The fan hood of a clean-air cabinet is open at the top, and needs a cover that admits up to 490 m³/h and lifts out for cleaning the intake foam. The hood's opening is 805.6 x 502.6 mm. Measured from the opening's centre and top edge, ledges along front and rear lie 12 mm down. The intake tray below has lips 1.2 mm down that touch the cover, with M5 threads at ±165 mm across and ±135 mm front to back. The foam, 298 mm square, lies centrally 2.6 mm down, on a guard with 8 mm slots that keeps fingers from the fan. Behind the tray the hood also holds a 110 V power board, which lies open once the cover is out. Toothed washers under the screws' heads earth the cover through its paint. The top should finish flush. Dust and ethanol wiping are the only exposure, and 1,000 covers are made a year.

Flush fitting and a 1.2 mm depth to the tray's lips point to a plain 1.2 mm sheet lid: DC01, laser-cut, bent and powder-coated.

It measures 804.6 x 501.6 mm, which leaves 0.5 mm all round to lift it out. Four edges turned down 12 mm stiffen the panel, and the front and rear ones stand on the ledges.

Air enters through 80 openings of 20 x 27 mm, grouped over the foam. Together they are 43,200 mm², so 490 m³/h passes at about 3.2 m/s. The webs between them are 6 and 7 mm wide.

Four 5.5 mm holes match the tray's threads. They are the only fixings, so undoing four screws frees the cover. That also lays the 110 V board open, and a plain cover would let a user reach for the foam with the mains still on. So it carries a label of 100 x 50 mm: "110 V inside. Pull the mains plug before undoing the screws." The print lies under clear polyester film, where ethanol wiping doesn't reach it, and a permanent acrylic adhesive holds the label on the finished powder coat. It sits on the plain sheet to the right of the openings, centred 285 mm from the cover's middle, clear of the screws and the bends.

The part in CadQuery (millimetres):

```python
"""Roof, drawn upside down: its outer face lies at z = 0, and z runs down into the hood.

Held by the four top screws alone; under it the intake foam lies open.
The mains warning label, 100 x 50, is stuck on the outer face after coating, centred at x = 285, y = 0.
"""

import cadquery as cq

WIDTH = 810
SHEET = 1.2
THIN = 1
SEAM = 0.2  # at box corners
EDGE = 0.2  # cut edges that a hand meets are broken with a brush before bending
CLEAR = {2.2: 2.6, 3: 3.4, 4: 4.5, 5: 5.5}
BODY_W = WIDTH - 2 * THIN
HOOD_D = 505
LID_H, LID_ROOM = 12, 0.5  # the roof lifts out; its seam lies in the hood's top edge
VENT, VENT_PITCH, VENT_COUNT = (20, 27), (26, 34), (10, 8)
TOP_SCREW_PITCH = (330, 270)
BASE = (True, True, False)


def pan(length, width, height, t=SHEET, edge=EDGE):
    """Folded tray with four plain walls, their top edges broken on both sides."""
    knee = 2 * t
    tray = cq.Workplane("XY").box(length - 2 * knee, width - 2 * knee, t, centered=BASE)
    for side in range(4):
        between = side % 2  # these walls stand between the others
        half, reach = (width / 2, length / 2) if between else (length / 2, width / 2)
        bend = (
            cq.Workplane("YZ")
            .moveTo(2 * knee - reach, 0)
            .lineTo(knee - reach, 0)
            .tangentArcPoint((-reach, knee), relative=False)
            .lineTo(-reach, 2 * knee)
            .lineTo(t - reach, 2 * knee)
            .lineTo(t - reach, knee)
            .tangentArcPoint((knee - reach, t), relative=False)
            .lineTo(2 * knee - reach, t)
            .close()
            .extrude(half - knee, both=True)
        )
        wall = (
            cq.Workplane("XY", origin=(0, t / 2 - reach, knee))
            .box(2 * (half - between * (t + SEAM)), t, height - knee, centered=BASE)
            .faces(">Z")
            .edges("|X")
            .chamfer(edge)
        )
        tray = tray.union(bend.union(wall).rotate((0, 0, 0), (0, 0, 1), 90 * side))
    return tray


roof = pan(*[size - 2 * (SHEET + LID_ROOM) for size in (BODY_W, HOOD_D)], LID_H)

vents = (
    cq.Workplane("XY")
    .rarray(*VENT_PITCH, *VENT_COUNT)
    .rect(*VENT)
    .extrude(2 * SHEET, both=True)
)
field_x, field_y = [pitch * count / 2 for pitch, count in zip(VENT_PITCH, VENT_COUNT)]
roof = (
    roof.cut(vents)
    .faces("|Z")
    .edges(cq.selectors.BoxSelector((-field_x, -field_y, -SHEET), (field_x, field_y, 2 * SHEET)))
    .chamfer(EDGE)
)

screws = (
    cq.Workplane("XY")
    .rarray(*TOP_SCREW_PITCH, 2, 2)
    .circle(CLEAR[5] / 2)
    .extrude(2 * SHEET, both=True)
)
result = roof.cut(screws)
```
